- A toy car for cats needs a tail that carries a swinging lure and helps the car back onto its wheels when it is overturned.
- Datum: middle of a flat seat high on the car's back, which faces up and rearward at 45°.
- Socket through the seat: an upright oval, 6 mm across the car by 4 mm, widening upward by 0.7° a side. Its lower end is open, 5.4 mm below the datum.
- Lure: up to 3 g. Its stiff loop has an eye 5.6 mm wide and a 1 mm split, and must go on by hand and then swing freely.
- The car weighs 95 g and may rest on the tail's end. The tail must flex 45° back and 60° forward and recover.
- Claws and teeth. 200,000 a year.

Propping a car and yielding to a cat call for one springy piece, so I injection mould it in TPU of 95 Shore A.

The plug is 0.03 mm oversize all round. A barb of 0.45 mm at each end of its oval snaps behind the socket, with a tapered tip to lead it in. The oval keeps the ring square to the car. A flange 10.8 mm across bears on the seat and flares into the stem.

The stem leans back 21° and tapers from 4 to 3.2 mm. Its round section bends in any direction. With the whole car on the ring's end, the stem is worst off where it has thinned to 3.45 mm: 0.93 N × 29.6 mm / 4.0 mm³ = 6.9 MPa, well within TPU's strength.

The ring is 20.8 mm across, of 3 mm cord. That is too thick to fall out of the split. The force to work it through, and how well the tail rights the car, are to be tested.

The part in build123d (millimetres):

```python
"""Tail. Z runs up the stem from the middle of the seat; the ring lies in the XZ plane."""

import math
from build123d import *

BOTTOM = (Align.CENTER, Align.CENTER, Align.MIN)
DRAFT = 0.7
SEAT_AT, SEAT_TILT, FLANGE_R = (0, 11.9, 36.9), 45, 5.4
TAIL_LEAN, TAIL_L, STEM_R, NECK_R, RING_R, CORD_R = 21, 39.2, 2, 1.6, 8.9, 1.5
TAIL_ROOT = 6  # where the flare ends and the stem bends
PLUG, PLUG_DEEP, BEAD = (6, 4), 5.4, 0.45


def polar(r, degrees):
    return r * math.cos(math.radians(degrees)), r * math.sin(math.radians(degrees))


SEAT = Plane(SEAT_AT, (1, 0, 0), (0, *polar(1, 90 - SEAT_TILT)))
TAIL = Pos(SEAT_AT) * Rot(-TAIL_LEAN, 0, 0)


def tail_plug(grow, z0, z1):
    """The upright oval of the tail's plug, which keeps the ring square to the car; it widens upward."""
    with BuildPart() as p:
        with BuildSketch(Plane((0, SEAT_AT[1], z0))):
            SlotOverall(PLUG[0] + 2 * grow, PLUG[1] + 2 * grow)
        extrude(amount=z1 - z0, taper=-DRAFT)
    return p.part


SOCKET_Z = SEAT_AT[2] - PLUG_DEEP


def tail_root():
    """The plug, with a barb at each end of its oval, in the car's frame."""
    with BuildPart() as p:
        add(tail_plug(0.03, SOCKET_Z, SEAT_AT[2] + PLUG[1]))
        split(bisect_by=SEAT.offset(0.2), keep=Keep.BOTTOM)
        with BuildSketch(Plane((0, SEAT_AT[1], SOCKET_Z))):
            SlotOverall(PLUG[0] + 2 * BEAD, PLUG[1] - BEAD)
        extrude(amount=-2, taper=22)
    return p.part


skew, neck = SEAT_TILT - TAIL_LEAN, TAIL_L - RING_R
flare = [(0.4, 1, FLANGE_R), (1, 0.95, 4.3), (1.8, 0.75, 3.2), (3, 0.4, 2.45), (4.4, 0.1, 2.1), (TAIL_ROOT, 0, STEM_R)]  # height, share of the skew, radius
fork = [(-4, NECK_R, NECK_R), (-2.8, 1.8, 1.55), (-1.6, 2.5, 1.45), (-0.5, 3.8, 1.25), (0.5, 5, 0.6)]  # height, half width, half depth
seat = Plane.XY.rotated((-skew, 0, 0))
with BuildPart() as p:
    with BuildSketch(seat):
        Circle(FLANGE_R)
    extrude(amount=flare[0][0])
    for z, share, r in flare:
        with BuildSketch(Plane.XY.rotated((-skew * share, 0, 0)).offset(z)):
            Circle(r)
    loft()
    with Locations((0, 0, flare[-1][0])):
        Cone(STEM_R, NECK_R, neck + fork[0][0] - flare[-1][0], align=BOTTOM)
    for z, wide, deep in fork:
        with BuildSketch(Plane.XY.offset(neck + z)):
            Ellipse(wide, deep)
    loft()
    with Locations(Pos(0, 0, TAIL_L) * Rot(90, 0, 0) * Rot(0, 0, 90)):
        Torus(RING_R, CORD_R)
    add(tail_root().moved(TAIL.inverse()))

result = p.part
```
